One small bracket, two jobs, please: a drone uses three of them, so 4,500 a year from a single tool.

Job one: it stands on a 2 mm plate and carries a flanged XT60 plug, axis parallel to the plate and 12 mm from it. The flange is 34 × 16 mm with M3 holes 25 mm apart; the body behind it is 16 × 8.2 mm and passes through the bracket. Pulling the plug takes 45 N, away from the bracket.

Job two: it hangs under the plate at each end of a battery and stops it in a crash. The battery pushes with 155 N, 5.5 mm from the plate. At one end the battery's leads must get past, near the middle.

The plate has two M3 holes for it, 22 mm apart and 7.3 mm behind the bracket's front face. There is 11.5 mm of plate behind that face.

Both jobs want an upright face on a foot, so this is an angle in nylon 6, injection moulded. Nylon takes the knocks and needs no inserts, as the screws go through.

The foot is 34 mm wide, 11.5 mm long and 3 mm thick, and the face stands 16.5 mm high. The crash load is the worse one: 155 × 5.5 = 853 N·mm over the foot beside its two holes, 27.6 × 3² / 6 = 41 mm³, gives 21 MPa. The plug's pull gives 45 × 12 / 41 = 13 MPa.

A notch 16.8 mm wide, open at the face's free edge, takes the plug's body with 0.4 mm on each side. In the other job the battery's leads pass through it. It begins 7.5 mm from the plate, so the battery bears on full width above it.

Two holes in the ears match the flange. The foot's holes have a small 90° lead-in, the inside corner is rounded to 1 mm, and the walls have 0.5° of draft.

CAD program (CadQuery, mm):

```python
"""Bracket. An angle that hangs from z = 0, its face at y = 0 and its foot toward +y. The notch takes the plug's body, or the pack's leads."""

from math import radians, tan
import cadquery as cq

BOLT_HOLE = 3.2  # M3 clearance
PLUG_W = 16
PLUG_H = 8.2
FLANGE_L = 34
FLANGE_BOLTS = 25
PLUG_RISE = 12
BRACKET_T, BRACKET_FOOT, BRACKET_BOLT, BRACKET_DRAFT, BRACKET_LEAD = 3, 11.5, (11, 7.3), 0.5, 0.3
NOTCH_PLAY = 0.4
EAR_R = (FLANGE_L - FLANGE_BOLTS) / 2

height, floor = PLUG_RISE + EAR_R, PLUG_RISE - PLUG_H / 2 - NOTCH_PLAY
half, notch, slope = FLANGE_L / 2, PLUG_W / 2 + NOTCH_PLAY, tan(radians(BRACKET_DRAFT))
back = lambda depth: (BRACKET_T + (PLUG_RISE - EAR_R - depth) * slope, -depth)

angle = (
    cq.Workplane("YZ")
    .workplane(offset=-half)
    .polyline([(0, 0), (0, -height), back(height), back(BRACKET_T), (BRACKET_FOOT - BRACKET_T * slope, -BRACKET_T), (BRACKET_FOOT, 0)])
    .close()
    .extrude(FLANGE_L)
    .edges("|X")
    .edges(cq.selectors.NearestToPointSelector((0, *back(BRACKET_T))))
    .fillet(1)
)

side = [(notch, -floor), (notch + (height - floor) * slope, -height), (half - height * slope, -height), (half, 0)]
face = (
    cq.Workplane("XZ")
    .polyline(side + [(-x, z) for x, z in reversed(side)])
    .close()
    .pushPoints([(-FLANGE_BOLTS / 2, -PLUG_RISE), (FLANGE_BOLTS / 2, -PLUG_RISE)])
    .circle(BOLT_HOLE / 2)
    .extrude(-BRACKET_FOOT)
)
face = (
    face.edges("|Y")
    .filter(lambda e: e.Center().z < -height + 0.1 and abs(e.Center().x) > half - 1)
    .fillet(EAR_R - 0.5)
)
face = (
    face.edges("|Y")
    .filter(lambda e: notch - 0.5 < abs(e.Center().x) < notch + 0.5)
    .fillet(1)
)

result = (
    angle.intersect(face)
    .copyWorkplane(cq.Workplane("XY"))
    .pushPoints([(-BRACKET_BOLT[0], BRACKET_BOLT[1]), BRACKET_BOLT])
    .cskHole(BOLT_HOLE, BOLT_HOLE + 2 * BRACKET_LEAD, 90)
)
```
